Driving wheel for an indoor toy, with a light show behind it. Zero is a plane 41 mm from the toy's middle, and z points outward.

- Axle: steel, 2.5 mm, knurled, ending at z 8.7. A 3 mm step ends at z 1.4. The wheel is pressed on and stops on the axle's end.
- Tyre: soft TPE ring, 64 mm outside, 59.04 inside, 5.1 wide, centred at z 3.35. It must not creep round.
- Clear dome: 47 mm across, its rim resting at z 7.5. Three sprung hooks reach inward, with catches at z 2.1 that stand 0.6 mm out.
- Fixed lamp board behind the wheel, with its face at z 0.1. Keep the space between radius 5 and 17 free below z 3, and let as much light through to the dome as possible.

The tread may be pushed sideways with 10 N, and the drive gives up to 60 mN m. 400,000 a year.

Light has to pass through the middle, so the hub hangs on six open spokes, each 2 mm wide and 3.5 mm deep. They start at z 4, clear of the board, and their outer edges at z 7.5 carry the dome's rim. The side push gives 10 N × 32 mm = 320 N mm. The worst-placed spoke takes about a third of it, some 27 MPa, which ABS bears.

The tyre lies in a channel 4.7 mm wide between a low bead and the outer flange. It is 5.1 mm wide, so the sides squeeze it by 8% and drive it, while its bore is stretched by only 0.3%. The bead is only 0.9 mm high, so the tyre stretches over it.

Inside the rim, a thin sleeve 47.2 mm across takes the dome. It ends at z 2.2, where the hooks catch.

The hub's blind bore is 2.46 mm, and its floor stops the axle. The wheel is injection moulded, with two slides for the tyre's channel.

CAD program (CadQuery, mm):

```python
"""Wheel. Z points outward from its inner face. The axle stops on the floor of its bore."""

import math
import cadquery as cq

WALL = 1.4
DRAFT = 0.6
PLAY = 0.1
ABS_GRIP = 0.04
LEAD_IN = 0.3
WHEEL_R = 32
WHEEL_X = 41
WHEEL_W = 8.5
TYRE_SEAT_R = 29.6
TYRE_W = 5.7
BEAD_R, BEAD_W, WHEEL_HUB = 30.5, 1, (1.6, 10)  # the channel's inner side, and the hub from and to
DOME_R = 23.5
DOME_SEAT = 7.5
SLEEVE_END = 2.2
SHAFT_D = 2.5
AXLE_ENDS = (0.2, 49.7)


def turned(profile):
    """A body of revolution about Z, from (radius, height) corners."""
    return cq.Workplane("XZ").polyline(profile).close().revolve(360, (0, 0), (0, 1))


def bore(d, mouth, end):
    """A hole along Z, with a lead-in at its mouth."""
    return turned([(0, mouth), (d / 2 + LEAD_IN, mouth), (d / 2, mouth + math.copysign(LEAD_IN, end - mouth)), (d / 2, end), (0, end)])


bed, sleeve, (hub, hub_end) = TYRE_SEAT_R, DOME_R + PLAY, WHEEL_HUB
rim = [(bed - WALL, 0), (BEAD_R - 0.5, 0), (BEAD_R, 0.5), (BEAD_R, BEAD_W), (bed, BEAD_W), (bed, TYRE_W), (WHEEL_R - 0.8, TYRE_W), (WHEEL_R - 1, WHEEL_W), (sleeve + 0.4, WHEEL_W),
       (sleeve + 0.06, WHEEL_W - 0.4), (sleeve, SLEEVE_END), (sleeve + 1.3, SLEEVE_END), (sleeve + 1.4, WHEEL_W - WALL), (bed - WALL - 0.1, WHEEL_W - WALL)]
wheel = turned(rim).faces(">Z").edges(cq.selectors.RadiusNthSelector(-1)).fillet(2.2)

hub_r, slope = 6.2 / 2, math.tan(math.radians(DRAFT))
boss = turned([(0, hub), (hub_r - (DOME_SEAT - hub) * slope, hub), (hub_r, DOME_SEAT), (hub_r - (hub_end - DOME_SEAT) * slope, hub_end), (0, hub_end)])

# open spokes let the light through
spoke_from, spoke_to = 2, sleeve + 0.7
spokes = (
    cq.Workplane("XY", origin=(0, 0, DOME_SEAT))
    .polarArray((spoke_from + spoke_to) / 2, 0, 360, 6)
    .rect(spoke_to - spoke_from, 2)
    .extrude(4 - DOME_SEAT, taper=1)
)

result = wheel.union(spokes.union(boss)).cut(bore(SHAFT_D - ABS_GRIP, hub, AXLE_ENDS[1] - WHEEL_X))
```
